In a robot's wrist, this gear passes the tilt drive from the forearm's central shaft to a bevel pinion beside it. Depths run back from the wrist's joint face.

- Pinion shaft: 12 mm, 34 mm off the centre, ending at 29.7, with a 4 × 18 mm key from 2 to 20 and an M5 thread in its end.
- The pinion's bearing cone ends at 1.75 and must be clamped through this gear. A plate with a 32 mm hole surrounds it from 0 to 4.
- Driving gear: module 1, 28 teeth, at 20–30, on the central shaft.
- As the wrist slides on, this gear must pass another central gear, 25 mm across.
- Peak torque 15.7 N·m at 270 rpm, in oil.
- Centres can't be adjusted and flanks can't be ground.
- 1,000 a year.

On 34 mm centres a 28-tooth driver needs 40 teeth here. The 42 mm tip then passes the other central gear with 34 − 21 − 12.5 = 0.5 mm to spare.

The peak tooth force is 15.7 / 0.02 = 785 N. Over a 10 mm face that puts about 200 MPa in the root, which tempered steel would bear, but about 1,040 MPa of pressure on the flanks, which it would not. So the gear is case-hardened 16MnCr5, whose flanks bear about 1,500. With no way to adjust the centres, it is hobbed in grades of tooth thickness, and assembly picks the one that leaves 0.02 mm at the tightest spot.

A 21 mm hub runs from the bearing cone to the teeth. It covers the whole key and passes through the plate's hole. The gear ends at 30 mm, 0.3 past the shaft, so an end screw and washer press on the gear and, through it, on the cone. The bore is ground after hardening, and the broached keyway runs right through.

CAD program (build123d, mm):

```python
"""Wrist spur."""

import math
from collections import namedtuple
from build123d import *

X = Vector(1, 0, 0)
Z = Vector(0, 0, 1)
Tapped = namedtuple("Tapped", "name spots way d depth through pitch", defaults=[False, None])
Bore = namedtuple("Bore", "name at way d depth cored fit above", defaults=[0, 0, False, 4])
Flat = namedtuple("Flat", "name at way w h above", defaults=[4])
Groove = namedtuple("Groove", "name at way d width depth")
Track = namedtuple("Track", "name at way corners margin width depth")
Gear = namedtuple("Gear", "module teeth start end shift", defaults=[0])
Key = namedtuple("Key", "width length shaft at")
Ring = namedtuple("Ring", "bore d width")


def polar(radius, angle, about=(0, 0)):
    return about[0] + radius * math.cos(math.radians(angle)), about[1] + radius * math.sin(math.radians(angle))


def corners_of(w, h, about=(0, 0)):
    return [(about[0] + u * w / 2, about[1] + v * h / 2) for u, v in ((1, 1), (-1, 1), (-1, -1), (1, -1))]


def across(axis, level=0):
    """The sketch plane square to an axis: (y, z) across X, (x, z) across Y, (x, y) across Z."""
    return Plane.YZ.offset(level) if axis.X else Plane.XZ.offset(-level) if axis.Y else Plane.XY.offset(level)


def steps(start, *rows):
    """Corners (radius, z) of a stepped round; each row is a diameter and the z at which it ends."""
    ends = [start, *(z for _, z in rows)]
    return [(d / 2, z) for (d, _), a, b in zip(rows, ends, ends[1:]) for z in (a, b)]


def turned(outside, inside=None, lead=0.5):
    """The half section of a turned piece, with a lead-in chamfer on each square outer edge."""
    loop = outside + (inside or [(0, outside[0][1]), (0, outside[-1][1])])[::-1]
    section = []
    for before, here, after in zip(loop[-1:] + loop, loop, loop[1:] + loop[:1]):
        a, b = Vector(here) - Vector(before), Vector(after) - Vector(here)
        size = min(lead, a.length / 3, b.length / 3)
        if here[0] and a.normalized().cross(b.normalized()).Z > 0.999 and size > 0.25:
            section += [tuple(Vector(here) + way.normalized() * size)[:2] for way in (-a, b)]
        else:
            section.append(here)
    return section


def tip(gear):
    return gear.module * (gear.teeth + 2 + 2 * gear.shift)


def thinning(gear):
    return round(gear.module * (BACKLASH + QUENCH_GROWTH * gear.teeth), 2)


BACKLASH, QUENCH_GROWTH = 0.02, 0.0004  # off each gear's teeth: of its module, and of its pitch diameter
PITCH = {3: 0.5, 4: 0.7, 5: 0.8, 6: 1, 8: 1.25, 10: 1.5, 12: 1.75, 16: 2}
BEARINGS = {"6000": Ring(10, 26, 8), "6004": Ring(20, 42, 12), "6202": Ring(15, 35, 11), "6800": Ring(10, 19, 5),
            "6902": Ring(15, 28, 7), "NKIA5902": Ring(15, 28, 18), "7005": Ring(25, 47, 12), "71808": Ring(40, 52, 7),
            "30202": Ring(15, 35, 11.75), "32916": Ring(80, 110, 20)}
RING_WIDTHS = {"30202": (11, 10)}  # ISO 355: cone and cup, whose backs lie the bearing's width apart
SPUR_5 = Gear(1, 40, 20, 30)
SPUR_HUB, SPUR_HUB_D = 30, 21
BEVEL_ADDENDUM, BEVEL_DEDENDUM, BEVEL_PLAY = 0.8, 1, 0.05
PINION_BEARING = BEARINGS["30202"]
CONE_WIDTH, CUP_WIDTH = RING_WIDTHS["30202"]
CONE_STAND = PINION_BEARING.width - CUP_WIDTH
SPUR_KEY = Key(4, 18, 12, 116)
KEY_SEAT = 0.6  # of the key's height, in the shaft


def spur_section(gear):
    tail = [(SPUR_HUB_D, SPUR_HUB)] * (gear.end < SPUR_HUB)
    return turned(steps(CONE_STAND, (SPUR_HUB_D, gear.start), (tip(gear), gear.end), *tail), steps(CONE_STAND, (SPUR_KEY.shaft, SPUR_HUB)))


def facing(at, way, turn=0):
    """A place at a point, with its z along way; turn counts as angles do in across()."""
    sheet = across(way)
    u, v = polar(1, turn)
    return Plane(at, x_dir=sheet.x_dir * u + sheet.y_dir * v, z_dir=way).location


def outline(corners):
    """A polygon; a third number rounds that corner."""
    with BuildSketch() as sketch:
        Polygon(*[c[:2] for c in corners], align=None)
        for c in corners:
            if len(c) > 2:
                fillet(sketch.vertices().sort_by_distance((*c[:2], 0))[0], c[2])
    return sketch.sketch


def oblong(w, h, r=0, at=(0, 0), turn=0):
    with BuildSketch() as sketch:
        with Locations(at):
            RectangleRounded(w, h, r, turn) if r else Rectangle(w, h, turn)
    return sketch.sketch


def pad(sketch, axis, start, end, mode=Mode.ADD, draft=0):
    """Extrudes a sketch along an axis of the piece, from one level to another."""
    sheet = across(axis, start)
    extrude(sheet * sketch, amount=(end - start) * sheet.z_dir.dot(axis), taper=draft, mode=mode)


def pocket(sketch, axis, start, end):
    pad(sketch, axis, start, end, Mode.SUBTRACT)


def spun(section):
    """A half section (radius, z) revolved about Z."""
    with BuildPart() as solid:
        revolve(Plane.XZ * outline(section), Axis.Z)
    return solid.part


def pitch_of(hole):
    return hole.pitch or PITCH[hole.d]


def ream_drill(cut):
    """Diameter and depth of the hole before reaming."""
    return (cut.d - 0.2, cut.depth + 1) if cut.d <= 13 else (cut.d - 0.5, cut.depth + 0.5)


def tap_drill(hole):
    """Diameter and full depth of the hole under a thread."""
    return round(hole.d - pitch_of(hole) + 0.01, 1), hole.depth + (0 if hole.through else 2 * pitch_of(hole))


def corner_of(flat):
    return min(10.5, min(flat.w, flat.h) / 2 - 0.5)


def track_line(track, aside=0):
    return outline(track.corners).wire().offset_2d(track.margin + aside)


def cutter(cut):
    """What one machined feature takes away, with its mouth at the origin."""
    if isinstance(cut, Flat):
        with BuildPart() as room:
            pad(oblong(cut.w, cut.h, corner_of(cut)), Z, 0, cut.above)
        return room.part
    if isinstance(cut, Track):
        return Solid.extrude(Face(track_line(cut, cut.width / 2), [track_line(cut, -cut.width / 2)]), Z * -cut.depth)
    r = cut.d / 2
    if isinstance(cut, Groove):
        return spun(corners_of(cut.width, 2 * cut.depth, (r, 0)))
    if isinstance(cut, Bore):
        mouth = [(r + 0.5, cut.above), (r + 0.5, 0), (r, -0.5)][not cut.above:] if cut.fit else [(r, cut.above)]
        return spun([(0, cut.above), *mouth, (r, -cut.depth), (0, -cut.depth)])
    point = math.tan(math.radians(31))
    if isinstance(cut, Tapped) and not cut.through:
        core, depth = tap_drill(cut)
        floor = [(r, -cut.depth), (core / 2, -cut.depth), (core / 2, -depth), (0, -depth - point * core / 2)]
    elif isinstance(cut, Tapped) or cut.kind == "through":
        floor = [(r, -cut.depth - 0.5), (0, -cut.depth - 0.5)]
    elif cut.kind == "sunk":
        return spun([(0, 0.5), (cut.d + 1, 0.5), (r, -r - 0.5), (r, -cut.depth - 0.5), (0, -cut.depth - 0.5)])
    elif cut.kind == "reamed":
        core, depth = ream_drill(cut)
        floor = [(r, -cut.depth), (core / 2, -cut.depth), (core / 2, -depth), (0, -depth - point * core / 2)]
    else:
        floor = [(r, -cut.depth), (0, -cut.depth - point * r * (cut.kind != "flat"))]
    return spun([(0, 0.5), (r, 0.5), *floor])


def machine(*cuts):
    """Cuts faces, seats and holes in the piece that is being built."""
    faces = [facing(cut.at, cut.way) * cutter(cut) for cut in cuts if hasattr(cut, "at")]
    holes = [facing(at, cut.way) * tool for cut in cuts if hasattr(cut, "spots") for tool in [cutter(cut)] for at in cut.spots]
    for tools in filter(None, (faces, holes)):
        add(tools, mode=Mode.SUBTRACT)


def flank(module, teeth, shift, play, root, top):
    """Points (radius, half the tooth's angle) up an involute flank of 20 degrees."""
    involute = lambda angle: math.tan(angle) - angle
    pressure = math.radians(20)
    base = module * teeth / 2 * math.cos(pressure)
    half = (math.pi / 2 + 2 * shift * math.tan(pressure) - play / module) / teeth + involute(pressure)
    foot = max(base, root)
    radii = [root] * (base > root + 0.02) + [foot, 0.6 * foot + 0.4 * top, top]
    return [(r, half - involute(math.acos(min(base / r, 1)))) for r in radii]


def gap_wire(left, right):
    """The outline of a tooth gap from its two flanks, root first."""
    edges = [Edge.make_three_point_arc(*side[-3:]) for side in (left, right)]
    edges += [Edge.make_line(*side[:2]) for side in (left, right) if len(side) > 3]
    peak = (left[-1] + right[-1]) * 0.7 - (left[0] + right[0]) * 0.2
    return Wire.combine(edges + [Edge.make_line(left[0], right[0]), Edge.make_line(left[-1], peak), Edge.make_line(peak, right[-1])])[0]


def tooth_gaps(gear):
    """All gaps of a spur gear that has a tooth on +X."""
    points = flank(gear.module, gear.teeth, gear.shift, thinning(gear), tip(gear) / 2 - 2.25 * gear.module, tip(gear) / 2 + 0.2 * gear.module)
    sides = [[Vector(polar(r, side * (180 / gear.teeth - math.degrees(half)))) for r, half in points] for side in (1, -1)]
    with BuildSketch() as sketch:
        with PolarLocations(0, gear.teeth, 180 / gear.teeth):
            add(Face(gap_wire(*sides)))
    return sketch.sketch


def bevel_flanks(gear):
    """Both flanks of the gap on +X at the outer cone distance, with the apex at the origin."""
    angle, cone = math.atan2(gear.teeth, gear.mate), gear.module * math.hypot(gear.teeth, gear.mate) / 2
    teeth = gear.teeth / math.cos(angle)
    pitch, ray = gear.module * teeth / 2, Vector(math.sin(angle), 0, math.cos(angle))
    points = flank(gear.module, teeth, gear.shift, BEVEL_PLAY / 2, pitch + gear.module * (gear.shift - BEVEL_DEDENDUM), pitch + gear.module * (gear.shift + BEVEL_ADDENDUM + 0.25))
    sides = [[Vector(*polar(r * math.cos(angle), side * math.degrees(math.pi / teeth - half) / math.cos(angle)), cone * math.cos(angle) - (r - pitch) * math.sin(angle))
              for r, half in points] for side in (1, -1)]
    return [[p * (cone / p.dot(ray)) for p in side] for side in sides]


def bevel_gaps(gear):
    """All gaps of a bevel gear. They shrink toward the apex along a spiral of even angle."""
    near, far = 0.55 if gear.teeth == gear.mate else 0.74, 1.04
    wind = math.tan(math.radians(gear.spiral)) * math.hypot(gear.teeth, gear.mate) / gear.teeth
    sizes = [near + (far - near) * k / 6 for k in range(7)]
    gap = Solid.make_loft([Rot(0, 0, math.degrees(wind * math.log(size))) * gap_wire(*[[p * size for p in side] for side in bevel_flanks(gear)]) for size in sizes])
    return [Rot(0, 0, (k + 0.5) * 360 / gear.teeth) * gap for k in range(gear.teeth)]


def keyway_top(key):
    return key.shaft / 2 + (1 - KEY_SEAT) * key.width + 0.1


def keyway(key, section, end=None):
    pocket(oblong(keyway_top(key), key.width, 0, (keyway_top(key) / 2, 0)), Z, min(z for _, z in section), end or max(z for _, z in section))


def key_shape(key, at):
    with BuildSketch() as sketch:
        with Locations((0, at)):
            SlotOverall(key.length, key.width, rotation=90)
    return sketch.sketch


def key_floor(key):
    return key.shaft / 2 - KEY_SEAT * key.width


def round_piece(section, *cuts, gear=None, bevel=None, hub_key=None, keyway_end=None, shaft_key=None):
    with BuildPart() as piece:
        revolve(Plane.XZ * outline(section), Axis.Z)
        machine(*cuts)
        if hub_key:
            keyway(hub_key, section, keyway_end)
        if shaft_key:
            pocket(key_shape(shaft_key, shaft_key.at), X, key_floor(shaft_key), shaft_key.shaft)
        if gear:
            pocket(tooth_gaps(gear), Z, gear.start, gear.end)
        if bevel:
            add(bevel_gaps(bevel), mode=Mode.SUBTRACT)
    return piece.part


result = round_piece(spur_section(SPUR_5), gear=SPUR_5, hub_key=SPUR_KEY)
```
